- Job: carry the hip roll drive of a 63 kg robot behind its hip, hung from a horizontal yoke. Four a year.
- Datum: roll axis and the bracket's front face.
- Drive, behind: housing 90 mm across, eight M4 threads on a 75 circle, the first 22.5 degrees from horizontal. Its 65 mm bearing stands 2.05 mm proud and must be centred and clamped.
- An encoder ring, 58.94 across and 5 thick, sits in front of the bearing round the turning hub.
- Yoke: its rear edge meets the front face, with its top 95 above the axis. M5 threads lie 89 up, 22 and 36 to either side.
- Gussets: inner faces 94 apart, M4 screws 42 and 68 up.
- A 12 mm cable bundle passes 64 above the axis.
- Loads: 120 N m about the axis, and 620 N acting 61 mm in front.

I mill this from 6061 as one 10 mm plate. The lower end is a 47 mm radius round the drive, and straight sides run up to the yoke, so the gussets lie flat on both edges.

A recess 65 across and 2 deep takes the proud bearing. It centres the drive and, being 0.05 mm shallower than the bearing stands proud, clamps the outer ring. The 59 mm hole through the middle passes the hub and seats the encoder ring. Eight counterbored M4 screws carry the torque: 120 N m at 37.5 mm radius is 400 N each.

The weight bends the plate with 620 N x 66 mm = 41 N m. Across the cable hole 70 mm of width remain, so the plate would see 35 MPa even without its gussets. That hole is 24 mm, twice the bundle, and clears the drive's housing by 7 mm. Ten millimetres also leave 3 mm on either side of the M4 threads in the edges.

CAD program (CadQuery, mm):

```python
"""Roll bracket. z is the roll axis and points to the rear, y points up; the front face lies at z = 2."""

import cadquery as cq

BOTH = (-1, 1)
CLEAR = {2: 2.4, 2.5: 2.9, 3: 3.4, 4: 4.5, 5: 5.5, 6: 6.6}
COUNTERBORE = {2: 4.4, 2.5: 5.5, 3: 6.5, 4: 8, 5: 10}
LEAD_IN = 0.5
HIP_PCD = 75
HIP_M = 4
HIP_ROLLER = (40, 65, 10)
BRACKET = (2, 12)  # the plate that carries a unit and clamps its output bearing
NOSE = 10  # where the crossed roller bearing begins
CASE_SCREWS = 8
YAW_FACE = 95  # above the hip centre
YOKE_T = 12
YOKE_HALF = 47
YOKE_SCREWS = (-36, -22, 22, 36)
GUSSET_REAR = (42, 68)


def middle(span):
    return (span[0] + span[1]) / 2


def bracket_holes(plate):
    """In the plate that carries a unit: the nose's passage, the pilot on the bearing, the encoder's seat and the screws."""
    return (
        plate.faces(">Z").workplane(origin=(0, 0, BRACKET[1]))
        .cboreHole(HIP_ROLLER[1] - 6, HIP_ROLLER[1], BRACKET[1] - NOSE)
        .faces(">Z").edges(cq.selectors.RadiusNthSelector(0)).chamfer(LEAD_IN)
        .faces("<Z").workplane(origin=(0, 0, BRACKET[0]))
        .polarArray(HIP_PCD / 2, 180 / CASE_SCREWS, 360, CASE_SCREWS)
        .cboreHole(CLEAR[HIP_M], COUNTERBORE[HIP_M], HIP_M + 0.5)
    )


def make_roll_bracket():
    plate = (
        cq.Workplane("XY", origin=(0, 0, BRACKET[0]))
        .moveTo(YOKE_HALF, 0)
        .lineTo(YOKE_HALF, YAW_FACE)
        .lineTo(-YOKE_HALF, YAW_FACE)
        .lineTo(-YOKE_HALF, 0)
        .threePointArc((0, -YOKE_HALF), (YOKE_HALF, 0))
        .close()
        .extrude(BRACKET[1] - BRACKET[0])
    )
    bracket = (
        bracket_holes(plate)
        .faces(">Z").workplane(origin=(0, 0, BRACKET[1]))
        .pushPoints([(0, 64)])
        .hole(24)
        .faces(">Z").workplane(origin=(0, 0, BRACKET[1]))
        .pushPoints([(x, YAW_FACE - YOKE_T / 2) for x in YOKE_SCREWS])
        .hole(CLEAR[5])
    )
    for s in BOTH:
        bracket = bracket.cut(
            cq.Workplane("YZ", origin=(s * YOKE_HALF, 0, middle(BRACKET)))
            .pushPoints([(v, 0) for v in GUSSET_REAR])
            .circle(4 / 2)
            .extrude(-s * 13)
        )
    return bracket


result = make_roll_bracket()
```
